- Sits between a wheel's hub and the shoulder of its axle on a sewer inspection robot, and passes on the clamping force of the wheel's screw, 5 kN.
- Datum: the axle's shoulder, 14 mm across. From it a 10.96 mm square, its corners turned to 14 mm, runs outward.
- Hub: aluminium, 24 mm across, with an 11 mm square hole whose mouth is opened to 13 mm. It may seat over 1.5 and up to 4 mm outboard of the shoulder: the axle's square is 23 mm long and the hub 21.5 mm thick under the screw's washer, which must not meet the axle's end.
- A fixed seal housing ends 0.5 mm inboard of the shoulder. Its lip seal, 25 mm across, faces outward and should be kept from grit.
- Free room: 60 mm in diameter.
- Turns at 56 rpm in sewage and sand.
- 800 a year.

Without this part the aluminium hub would rest on the shoulder only between its 13 mm mouth and the 14 mm edge. With the corners of its square hole taken off, that is about 17 mm², and 5,000 / 17 = 294 MPa is more than common aluminium alloys bear.

A flat collar spreads the force. On the shoulder it bears on 32 mm², so 5,000 / 32 = 156 MPa. 304 stainless, with a yield of 210, stands that and the sewage. Through 2 mm of thickness the force spreads at some 45°, from 14 to 18 mm across. On the hub's side that gives about 110 mm² round the mouth, and 5,000 / 110 = 45 MPa, which the aluminium bears easily.

It is 2 mm thick, which keeps the screw's washer 0.5 mm off the axle's end. At 32 mm across it overhangs the 25 mm seal all round and shields it from coarse grit. It throws none off, for at 56 rpm its edge reaches only 0.06 g, and sand finer than the 0.5 mm gap to the housing still gets in to the seal. So the collar alone does not keep the seal from grit as asked: the space between lip and collar must also be packed with water-resistant grease, and packed afresh each time the wheel is off. The hole is an 11.2 mm square: it slips over the axle's square and turns with it. A flat shape with one hole is a plain laser job, with no second operation but tumbling and passivating.

The part in build123d (millimetres):

```python
"""Wheel collar. Spreads the hub's clamping force over the axle's shoulder, and shields the seal from coarse grit."""

from build123d import *

AFT = (1, 0, 0)
RIGHT = (0, 1, 0)
UP = (0, 0, 1)
AXLE_SQUARE = 11
WHEEL_COLLAR_D, WHEEL_COLLAR_T = 32, 2
STAND = (Align.CENTER, Align.CENTER, Align.MIN)
CUT = Mode.SUBTRACT


def prism(sketch, axis, start, end, mode=Mode.ADD):
    """Extrudes a sketch in (y, z), (x, z) or (x, y) along "X", "Y" or "Z"."""
    plane = {"X": Plane.YZ.offset(start), "Y": Plane.XZ.offset(-start), "Z": Plane.XY.offset(start)}[axis]
    extrude(plane * sketch, end - start, dir={"X": AFT, "Y": RIGHT, "Z": UP}[axis], mode=mode)


def outline(points, radius=0):
    """Closed polygon, rounded by one radius or by one for each corner."""
    radii = radius if isinstance(radius, list) else [radius] * len(points)
    with BuildSketch(mode=Mode.PRIVATE) as sketch:
        area = sum(a[0] * b[1] - b[0] * a[1] for a, b in zip(points, points[1:] + points[:1]))
        Polygon(*(points if area > 0 else points[::-1]), align=None)
        for point, r in zip(points, radii):
            if r:
                fillet(sketch.vertices().sort_by_distance((*point, 0))[0], r)
    return sketch.sketch


def pad(size, radius=0, centre=(0, 0)):
    return outline([(centre[0] + a * size[0] / 2, centre[1] + b * size[1] / 2) for a, b in ((-1, -1), (1, -1), (1, 1), (-1, 1))], radius)


with BuildPart() as collar:
    Cylinder(WHEEL_COLLAR_D / 2, WHEEL_COLLAR_T, align=STAND)
    prism(pad(2 * [AXLE_SQUARE + 0.2]), "Z", 0, WHEEL_COLLAR_T, CUT)

result = collar.part
```
